Four upright posts guide a cart's lifting deck. This part holds the two bushes in which one post slides. Datum: the post's axis and the top of the plate that carries the part.

- Post: 60 diameter, travel 200.
- Bushes: bronze, 70 outside, each 40 long in its seat plus a 5 thick flange of 80 diameter. They need grease.
- Plate: 20 thick, with a 94 hole and four M10 threads on a 120 circle.

The posts never line up exactly, so the part must be free to shift 2 in any direction before it is tightened. With the deck raised, up to 12 kN pushes sideways on the post 327 above the plate.

Above the plate there is 99 of height, bush flange included. A cylinder's flange begins 80 from the axis. Wet and gritty; 80 a year.

The side force has a long lever, so the bushes should stand well apart. The body runs from 50 below the plate's top to 75 above it, and with the upper bush's flange reaches 80. That puts the bushes' centres 90 apart. The upper one takes 12 x (327 + 32.5) / 90 = 48 kN, or 18 MPa on 60 x 45 of bronze.

It is turned from C45: a 90 body with a 70 bore right through, and a flange 150 across and 20 thick. The flange stays 5 clear of the cylinder, or 3 when shifted fully toward it. Pilot, flange and bore are cut in one chucking, so the post stands square to the plate.

For the float, the 90 body has 2 all round in its hole, and the flange's holes are 14 for M10 screws.

Between the bushes 45 of bore stays empty as a grease chamber, fed by an M8 x 1 nipple hole above the flange.

CAD program (build123d, mm):

```python
"""Guide housing."""

import math
from functools import cache
from build123d import *

LEAD_IN = 1
GUIDE_D = 90
GUIDE_BORE = 70
GUIDE_FLANGE = 150
GUIDE_FLANGE_T = 20
GUIDE_PCD = 120
GUIDE_SPAN = (-50, 75)
GUIDE_FLOAT = 2
Y = Vector(0, 1, 0)
Z = Vector(0, 0, 1)
CUT = Mode.SUBTRACT


def at(origin, z_dir=Z, x_dir=None):
    return Location(Plane(origin, x_dir=x_dir, z_dir=z_dir))


def ring(pcd, count, start=0):
    return [(pcd / 2 * math.cos(a), pcd / 2 * math.sin(a)) for a in (math.radians(start + 360 * k / count) for k in range(count))]


def rounds(d, z0, z1, places=((0, 0),), mode=Mode.ADD):
    """A round boss, or a hole, from z0 to z1 at each place."""
    with Locations(*places), Locations((0, 0, (z0 + z1) / 2)):
        Cylinder(d / 2, z1 - z0, mode=mode)


def half_section(*points):
    """The (radius, z) outline of a round piece."""
    with BuildSketch(Plane.XZ) as s:
        Polygon(*points, align=None)
    return s.sketch


def chamfered(d, z0, z1):
    """The (radius, z) outside of a disc with both edges broken."""
    return [(d / 2 - LEAD_IN, z0), (d / 2, z0 + LEAD_IN), (d / 2, z1 - LEAD_IN), (d / 2 - LEAD_IN, z1)]


GUIDE_HOLES, GUIDE_HOLE_D = ring(GUIDE_PCD, 4, 45), 10 + 2 * GUIDE_FLOAT
GUIDE_NIPPLE, GUIDE_WALL = at((0, GUIDE_D / 2, GUIDE_FLANGE_T + 8), Y), (GUIDE_D - GUIDE_BORE) / 2
GUIDE_PROFILE = [*chamfered(GUIDE_D, *GUIDE_SPAN)[:2], (GUIDE_D / 2, 0), *chamfered(GUIDE_FLANGE, 0, GUIDE_FLANGE_T), (GUIDE_D / 2, GUIDE_FLANGE_T), *chamfered(GUIDE_D, *GUIDE_SPAN)[2:]]


@cache
def make_guide_housing():
    low, high = GUIDE_SPAN
    with BuildPart() as p:
        revolve(half_section((0, low), *GUIDE_PROFILE, (0, high)), Axis.Z)
        revolve(half_section((0, low), (GUIDE_BORE / 2 + LEAD_IN, low), (GUIDE_BORE / 2, low + LEAD_IN), (GUIDE_BORE / 2, high - LEAD_IN), (GUIDE_BORE / 2 + LEAD_IN, high), (0, high)), Axis.Z, mode=CUT)
        rounds(GUIDE_HOLE_D, 0, GUIDE_FLANGE_T, GUIDE_HOLES, CUT)
        rounds(8, -GUIDE_WALL - 1, 0, [GUIDE_NIPPLE], CUT)  # M8 x 1, into the room between the bushes
    return p.part


result = make_guide_housing()
```
